- Job: close a small PTFE contact holder, back up its spring, and pass the current to a wire.
- The holder's open end has a bore of 3.5 mm, 1.5 mm deep. That bore's floor is the datum.
- The spring, 2.2 mm outside and 1.7 mm inside, presses on the cap at the datum with just over 1 N.
- Inside the spring a 1.2 mm pin tail slides in and out. It reaches up to 1.65 mm past the datum and needs guiding.
- A lead, 0.7 mm over its insulation, is soldered on. No solder may reach the sliding pin.
- A metal housing wall stands 4.5 mm beyond the datum.
- 12 V, 7 mA, up to 75 °C; 1,000 a year.

Brass C360 turns cleanly and takes solder, so the cap is turned, knurled, drilled and parted in one collet. Gold over nickel keeps the contact with the spring reliable at such a low force.

The disc is 1.5 mm thick and 3.58 mm across, which gives 0.08 mm of press in the soft holder; the knurl adds grip. A 0.3 mm chamfer leads it in.

The guide hole is 1.3 mm wide, leaving 0.1 mm for the pin's tail. It is also smaller than the spring's inside, so the spring has a full face to press on. The hole is 2 mm deep plus the drill's point and stays blind, which keeps solder away from the pin.

The lead goes on a post of 2.4 mm, 2 mm long. The whole cap is 3.5 mm long and ends 1 mm short of the housing.

The part in CadQuery (millimetres):

```python
"""Holder cap."""

from math import radians, tan
import cadquery as cq

EDGE = 0.3  # broken edges
CAP_D, CAP_T, PRESS = 3.5, 1.5, 0.08  # the cap is knurled
POST_D, POST_L, CAP_BORE_L = 2.4, 2, 2  # the lead is soldered to the cap's post; the blind bore keeps solder from the pin
PIN_TAIL_D = 1.2
PIN_PLAY = 0.1  # of its tail in the cap
DRILL_POINT = 118


def point_length(d):
    return d / 2 / tan(radians(DRILL_POINT / 2))


def drilling(d, depth):
    """A drilled hole from z = 0 up, with the drill's point."""
    return (
        cq.Workplane("XZ")
        .polyline([(0, 0), (d / 2, 0), (d / 2, depth), (0, depth + point_length(d))])
        .close()
        .revolve(360, (0, 0), (0, 1))
    )


guide = drilling(PIN_TAIL_D + PIN_PLAY, CAP_BORE_L)
cap = (
    cq.Workplane("XY")
    .circle((CAP_D + PRESS) / 2)
    .extrude(CAP_T)
    .faces("<Z")
    .edges()
    .chamfer(EDGE)
    .faces(">Z")
    .workplane()
    .circle(POST_D / 2)
    .extrude(POST_L)
    .cut(guide)
)

result = cap
```
